A slide-in battery module has a steel tray, 103 mm wide inside with sides 100 mm high, and a lid whose underside is 153.5 mm above the tray's underside. The plate that closes its front must let cooling air through but no 12 mm finger. The lid is held to it by one M4 screw, 10 mm behind the front face. It also carries the battery socket: 44 mm wide, 15 mm thick and 60 mm long, with two M3 screws 5 and 19 mm from its lower end. From 25 mm above that end the socket steps 2 mm forward, to 17 mm thick, so its bracket must end below the step. The mating plug goes in from above and has to stay in front of the plate. Production is 48,000 a year, for use indoors.

At 48,000 a year a progressive die pays, so I put everything into one piece of 1 mm galvanised steel. It is 103 mm wide, with side flanges 17 mm deep for spot welds to the tray. A top flange carries the lid's screw in a drawn collar, which gives 2.1 mm of M4 thread.

The socket's bracket is a tab left standing in a window 46 mm wide, from 35 to 100 mm up. It leans forward by 15 degrees. The back of the socket's mouth then lies 0.6 mm in front of the plate, and the plug moves further away as it is pulled. The socket itself fills most of the window.

Above it are 111 air holes of 4.6 mm, about 1,800 mm² in all and far too small for a finger. The webs between them are 1.6 mm, more than the sheet's thickness, so the punches and the strip survive.

The part in FreeCAD (millimetres):

```python
"""Front plate."""

from math import radians, tan

import FreeCAD as App
import Part
from FreeCAD import Vector

T_THIN = 1
MODULE_W = 107
TRAY_W = MODULE_W - 2 * T_THIN
LID_Z = 153.5
LID_SCREW_Y = 10
FRONT_FLANGE = 17
PERF_D, PERF_PITCH, PERF_Z, PERF_COUNT = 4.6, (5.4, 6.2), 106, (17, 7)
TAB_Z, TAB_LEAN, TAB_L, TAB_W, TAB_TIP, SOCKET_WINDOW = 37, 15, 26, 43, 32, (46, 100)
SOCKET_SCREWS = [(0, 7), (0, 21)]  # clear of the tab's bend
TAB = App.Placement(Vector(0, 0, TAB_Z), App.Rotation(Vector(1, 0, 0), 90 + TAB_LEAN))
CLEAR = {3: 3.4, 4: 4.5, 5: 5.5, 6: 6.6, 8: 9}  # clearance holes for metric screws


def prism(points, direction):
    """Closed polygon through the points, extruded along the direction."""
    return Part.Face(Part.makePolygon(points + points[:1])).extrude(direction)


def fillet_near(shape, radius, points):
    """Fillet the edges whose midpoints lie nearest to the points."""
    edges = [min(shape.Edges, key=lambda e: e.CenterOfMass.distanceToPoint(p)) for p in points]
    return shape.makeFillet(radius, edges)


def bent(points, half_width, inner, outer, t):
    """Folded sheet across the plate, with an inside radius of one thickness."""
    sheet = prism([Vector(-half_width, y, z) for y, z in points], Vector(2 * half_width, 0, 0))
    sheet = fillet_near(sheet, t, [Vector(0, *inner)])
    return fillet_near(sheet, 2 * t, [Vector(0, *outer)])


t, x, (columns, rows), (dx, dz) = T_THIN, TRAY_W / 2 - T_THIN, PERF_COUNT, PERF_PITCH

# front wall with its side flanges
sides = prism(
    [Vector(px, py, 2 * t) for px, py in [
        (-x, FRONT_FLANGE), (-x, 0), (x, 0), (x, FRONT_FLANGE),
        (x - t, FRONT_FLANGE), (x - t, t), (t - x, t), (t - x, FRONT_FLANGE),
    ]],
    Vector(0, 0, LID_Z - 4 * t),
)
sides = fillet_near(sides, t, [Vector(t - x, t, LID_Z / 2), Vector(x - t, t, LID_Z / 2)])
sides = fillet_near(sides, 2 * t, [Vector(-x, 0, LID_Z / 2), Vector(x, 0, LID_Z / 2)])

# top flange
top_inner, top_outer = (t, LID_Z - t), (0, LID_Z)
top = bent(
    [(FRONT_FLANGE, LID_Z), top_outer, (0, TAB_Z), (t, TAB_Z), top_inner, (FRONT_FLANGE, LID_Z - t)],
    x - 2 * t, top_inner, top_outer, t,
)

window = Part.makeBox(
    SOCKET_WINDOW[0], t, SOCKET_WINDOW[1] - TAB_Z + 2, Vector(-SOCKET_WINDOW[0] / 2, 0, TAB_Z - 2)
)

# bend at the foot of the tab
knee = TAB.multVec(Vector(0, 2, 0))
knee_back = TAB.multVec(Vector(0, 2, -t))
tab_inner, tab_outer = (0, TAB_Z), (t, TAB_Z + t * tan(radians(TAB_LEAN / 2)))
tab_bend = bent(
    [(knee.y, knee.z), tab_inner, (0, TAB_Z - 4), (t, TAB_Z - 4), tab_outer, (knee_back.y, knee_back.z)],
    TAB_W / 2, tab_inner, tab_outer, t,
)

# the leaning tab that carries the socket
tab = prism(
    [
        Vector(-TAB_W / 2, 2, 0), Vector(TAB_W / 2, 2, 0),
        Vector(TAB_TIP / 2, TAB_L, 0), Vector(-TAB_TIP / 2, TAB_L, 0),
    ],
    Vector(0, 0, -t),
)
tab = fillet_near(tab, 3, [Vector(-TAB_TIP / 2, TAB_L, -t / 2), Vector(TAB_TIP / 2, TAB_L, -t / 2)])
for sx, sy in SOCKET_SCREWS:
    tab = tab.cut(Part.makeCylinder(CLEAR[3] / 2, t, Vector(sx, sy, -t)))
tab.Placement = TAB

vents = [((i - columns // 2) * dx, PERF_Z + (j + i % 2 / 2) * dz) for i in range(columns) for j in range(rows - i % 2)]
perforation = Part.makeCompound(
    [Part.makeCylinder(PERF_D / 2, t, Vector(vx, 0, vz), Vector(0, 1, 0)) for vx, vz in vents]
)

# tapped collar for the lid screw, drawn down through the top flange
screw = Vector(0, LID_SCREW_Y, LID_Z)
collar = Part.makeCylinder((4 + t) / 2, t + 1.1, screw, Vector(0, 0, -1))
collar_hole = Part.makeCylinder(4 / 2, t + 1.1, screw, Vector(0, 0, -1))

plate = sides.fuse(top).cut(window).multiFuse([tab_bend, tab, collar]).removeSplitter()
result = plate.cut(perforation).cut(collar_hole)
Part.show(result)
```
